- Last gear of a toy crawler's axle drive: it turns the axle shaft at up to 327 rpm, with 0.32 N m at stall.
- Datum: the gear-side face of a 2.5 mm nylon plate square to the shaft; distances run from it into the gear case.
- Driving pinion: nylon, 12 teeth, module 0.7, profile shift +0.3, from 7.9 to 15.3 mm, axis 16.8 mm from the shaft's. The ratio is 3:1.
- The pinion's own wheel, 17.7 mm across, turns on the same axis from 4.4 to 7.9 mm.
- Shaft: steel hexagon, 4 mm across flats, pushed through after the case is closed. It is long and bends under the tracks.
- The plate has a 7.4 mm bore on the shaft's axis for support; a thrust face in the case lies at 15.1 mm.
- Runs dry. 120,000 a year.

Three to one on a 12-tooth pinion means 36 teeth, with a shift of −0.3 to keep the 16.8 mm centre distance. I mould it in acetal, which runs well on the nylon pinion.

At stall the teeth carry 321/12.6 = 25 N. They are 5.2 mm wide, so with a form factor of 0.35 the root sees about 20 MPa.

The shaft bends, and under the teeth the gear goes with it, as the hexagon has only 0.04 mm of play at each side. So a long hub reaches back into the plate and runs there on a 7.2 mm journal. The journal has 0.1 mm of play all round and the hexagon up to 0.17 mm there, so the plate stops the shaft within 0.3 mm of its axis. The teeth overlap by 1.4 mm and stay in mesh. Beside the pinion's wheel the hub is 9 mm across and clears it by over 3 mm. End play is 0.2 mm at each side.

The hexagon is 4.08 mm under the teeth, where it drives, and opens with draft toward the hub's end. Grooves in both faces leave a 2 mm web, so the gear has no thick mass to sink.

The model, in build123d:

```python
"""Output gear. Its hub runs in the motor plate, which keeps the mesh when the long shaft bends.

z runs into the gear case from the teeth's face toward the plate, which lies 9.7 mm from the plate's gear side.
MOTOR_FACE, GEAR_FACE and OUTPUT_X are places along the shaft from the axle's middle, and count the other way.
"""

from math import acos, cos, degrees, pi, radians, sin, sqrt, tan
from build123d import *

DRAFT = 0.6
OUTPUT_WHEEL = (36, 0.7, -0.3)
BACKLASH = 0.08
OUTPUT_FACE = 5.2
OUTPUT_JOURNAL = 7.2
MOTOR_FACE, GEAR_FACE = -11.8, -14.3  # the two sides of the motor plate
OUTPUT_X = -24
SHAFT_AF = 4
PLANES = {"X": Plane.YZ, "Y": Plane.XZ, "Z": Plane.XY}  # sketch axes: (y, z), (x, z), (x, y)


def polar(r, angle, centre=(0, 0)):
    return centre[0] + r * cos(radians(angle)), centre[1] + r * sin(radians(angle))


def slope(length, angle=DRAFT):
    return abs(length) * tan(radians(angle))


def outline(points, r=0):
    """A polygon; a third number on a point is that corner's radius."""
    if sum(a[0] * b[1] - b[0] * a[1] for a, b in zip(points, [*points[1:], points[0]])) < 0:
        points = points[::-1]
    with BuildSketch() as sketch:
        Polygon(*[p[:2] for p in points], align=None)
        for p in points:
            if radius := p[2] if len(p) > 2 else r:
                fillet(sketch.vertices().sort_by_distance((*p[:2], 0))[0], radius)
    return sketch.sketch


def hexagon(af, r=0):
    return outline([polar(af / sqrt(3), 60 * k) for k in range(6)], r)


def plane_at(axis, at):
    return PLANES[axis].offset(-at if axis == "Y" else at)


def prism(sketch, axis, start, end, draft=0):
    """The sketch carried along an axis; with draft it narrows toward the end."""
    solids = []
    for face in sketch.faces():
        face = face if face.normal_at().Z > 0 else -face
        solid = Solid.extrude(face, (0, 0, abs(end - start)))
        if draft:
            solid = solid.draft([f for f in solid.faces() if abs(f.normal_at().Z) < 0.5], Plane.XY, draft)
        solids.append(plane_at(axis, start) * (solid if (end > start) != (axis == "Y") else solid.mirror(Plane.XY)))
    return solids


def pad(sketch, axis, start, end, draft=0):
    add(prism(sketch, axis, start, end, draft))


def pocket(sketch, axis, start, end, draft=0):
    add(prism(sketch, axis, start, end, draft), mode=Mode.SUBTRACT)


def turned(profile, axis="Z", centres=((0, 0),), mode=Mode.ADD):
    """Revolves points (radius, place along the axis, corner radius) about each centre."""
    section = Plane.XZ * outline([(p[0], -p[1] if axis == "Y" else p[1], *p[2:]) for p in profile])
    solid = revolve(section, Axis.Z, mode=Mode.PRIVATE).solid()
    solids = [PLANES[axis] * Pos(*c) * solid for c in centres]
    if mode != Mode.PRIVATE:
        add(solids, mode=mode)
    return solids


def toothed(gear):
    """An involute spur gear, 20 degrees, with a tooth on +x."""
    teeth, module, shift = gear
    pitch = teeth * module / 2
    base, tip, root = pitch * cos(radians(20)), pitch + (1 + shift) * module, pitch - (1.25 - shift) * module
    involute = lambda r: tan(acos(base / r)) - acos(base / r)
    half = lambda r: degrees((pi / 2 * module + 2 * shift * module * tan(radians(20)) - BACKLASH / 2) / (2 * pitch) + involute(pitch) - involute(max(r, base)))
    low = max(base, root)
    radii = [low, low + 0.4 * (tip - low), tip]
    edges = []
    for k in range(teeth):
        at, after = 360 * k / teeth, 360 * (k + 1) / teeth
        for s in (-1, 1):
            edges.append(Edge.make_three_point_arc(*[polar(r, at + s * half(r)) for r in radii]))
            if root < low:
                edges.append(Edge.make_line(polar(root, at + s * half(low)), polar(low, at + s * half(low))))
        edges.append(Edge.make_line(polar(tip, at - half(tip)), polar(tip, at + half(tip))))
        edges.append(Edge.make_line(polar(root, at + half(low)), polar(root, after - half(low))))
    return Face(Wire(edges))


shoulder, hub = OUTPUT_X - GEAR_FACE + 0.2, OUTPUT_X - MOTOR_FACE - 0.4
with BuildPart() as gear:
    pad(toothed(OUTPUT_WHEEL), "Z", 0, OUTPUT_FACE)
    for face, floor in ((0, 1.6), (OUTPUT_FACE, OUTPUT_FACE - 1.6)):
        turned([(4.5, face), (9.4, face), (9.2, floor), (4.6, floor)], mode=Mode.SUBTRACT)
    turned([(0, 0), (4.5, 0), (4.5 - slope(shoulder), shoulder), (OUTPUT_JOURNAL / 2, shoulder), (OUTPUT_JOURNAL / 2, hub + 0.3), (OUTPUT_JOURNAL / 2 - 0.3, hub), (0, hub)])
    pocket(Rot(0, 0, 90) * hexagon(SHAFT_AF + 0.08 + 2 * slope(hub)), "Z", hub, 0, DRAFT)
    pocket(Rot(0, 0, 90) * hexagon(SHAFT_AF + 0.08), "Z", 0, OUTPUT_FACE)

result = gear.part
```
